Behind the two compartments of a delivery robot's cabin, one part must close the frame and carry the electrics. Widths from the centreline, heights from the floor, in mm.

- Frame: posts at ±173, 16 wide, taking 3.5 mm tapping screws at heights 455, 715 and 938. Side covers share the posts at 480, 740 and 888.
- Compartments: M4 screws at ±128, heights 520 and 790; a 4.2 mm locating peg on the centreline at 558 and 828.
- Circuit board: 150 x 140, centre 660, fixed at ±70 and 595, 660, 725.
- Battery strap: M4 at ±82, 500. Speaker: M4 at ±41, 800.
- Rear cover: M4 at ±112, 462 and 930, and at 0, 930, just above a stop button that people strike.
- A shelf's rear edge lies 0.3 ahead of the panel, its top at 974.
- Cables need tying. Keep it light; 2,000 a year.

Everything here mounts on one plane, so a flat sheet is enough: aluminium 5052-H32, 1.52 mm thick, laser-cut with all its holes in one pass and no bends. It spans the posts at 362 mm wide and runs from 442 to 948.

To save weight I cut five windows where nothing is fixed. The one behind the board is 116 x 140, and 28 mm webs remain on either side of it for the board's standoffs.

A blow on the stop button would push such thin sheet in. So a tongue 88 mm wide runs up to 976 and leans on the shelf's rear edge, right above the cover's middle fixing.

Holes for press-in nuts take battery strap, speaker and rear cover, so these screw on from behind. The 5.5 mm holes find the compartments' pegs before their screws go in. Pairs of slots leave small bridges for cable ties.

CAD program (CadQuery, mm):

```python
"""Back panel. Lies flat here: its y is the robot's height. Its tongue leans on the upper shelf when the stop button is struck."""

import cadquery as cq

SIDES = (1, -1)  # right, left


def paired(*points):
    """Each point and its twin on the left."""
    return [(side * x, y) for x, y in points for side in SIDES]


THIN = 1.52
WALL = 2.5
CLEAR = {4: 4.5, 5: 5.5}
CLINCH_HOLE, STANDOFF_HOLE = {4: 5.4}, 4.2
BAY_H = 240
BAY_FLOORS = (710, 440)
LINER_UNDER = 6
LINER_BOSSES = paired((128, 80))
UPRIGHT = (16, 20)
UPRIGHT_X = 173
UPRIGHT_OUT = UPRIGHT_X + UPRIGHT[0] / 2
ROOF_Z = 264
SIDE_SCREW_ZS = (480, 740, 888)
BACK_SCREW_ZS = (455, 715, 938)
BACK_Z = (442, 948)
REAR_CUPS = [*paired((112, 462), (112, 930)), (0, 930)]  # the last backs the stop button
CABIN_BATTERY_Z = 500
STRAP_SCREW_X = 82
CABIN_BOARD_Z = 660
CABIN_BOARD_HOLES = paired((70, -65), (70, 0), (70, 65))
SPEAKER_Z = 800
SPEAKER_SCREW_X = 41
PANEL_TIES = {"upper": (-70, 920), "lower": (-70, 832), "dock": (-140, 495), "switch": (72, 795), "lamp": (92, 830)}


def symmetric(points):
    """The right half of an outline, closed by its mirror image."""
    return points + [(-x, y) for x, y in reversed(points)]


def liner_middle():
    return (BAY_H + WALL - LINER_UNDER) / 2


def windows(centres, width, height, radius=12):
    """Blocks with round corners, to be cut from the panel."""
    return cq.Workplane("XY").pushPoints(centres).rect(width, height).extrude(THIN).edges("|Z").fillet(radius)


LINER_SCREWS = [(x, floor + z) for floor in BAY_FLOORS for x, z in LINER_BOSSES]
BACK_SCREWS, SIDE_SCREWS = (paired(*((UPRIGHT_X, z) for z in heights)) for heights in (BACK_SCREW_ZS, SIDE_SCREW_ZS))
STRAP_SCREWS, SPEAKER_SCREWS = paired((STRAP_SCREW_X, CABIN_BATTERY_Z)), paired((SPEAKER_SCREW_X, SPEAKER_Z))
CABIN_BOARD_SCREWS = [(x, CABIN_BOARD_Z + y) for x, y in CABIN_BOARD_HOLES]
TIE_SLOTS = [(x + 4.5 * k, y) for x, y in PANEL_TIES.values() for k in SIDES]

tongue = [(44, BACK_Z[1]), (44, BAY_FLOORS[0] + ROOF_Z + 2)]
panel = (
    cq.Workplane("XY")
    .polyline(symmetric([(UPRIGHT_OUT, z) for z in BACK_Z] + tongue))
    .close()
    .extrude(THIN)
    .edges("|Z")
    .fillet(4)
    .cut(windows(paired((124, 662)), 76, 214))
    .cut(windows(paired((95, 880)), 110, 66))
    .cut(windows([(0, CABIN_BOARD_Z)], 116, 140))
)

result = (
    panel.faces(">Z")
    .workplane(origin=(0, 0, 0))
    .pushPoints(BACK_SCREWS + SIDE_SCREWS + LINER_SCREWS)
    .hole(CLEAR[4])
    .pushPoints([(0, floor + liner_middle()) for floor in BAY_FLOORS])
    .hole(CLEAR[5])
    .pushPoints(REAR_CUPS + STRAP_SCREWS + SPEAKER_SCREWS)
    .hole(CLINCH_HOLE[4])
    .pushPoints(CABIN_BOARD_SCREWS)
    .hole(STANDOFF_HOLE)
    .pushPoints(TIE_SLOTS)
    .slot2D(7, 3.5, 90)
    .cutThruAll()
)
```
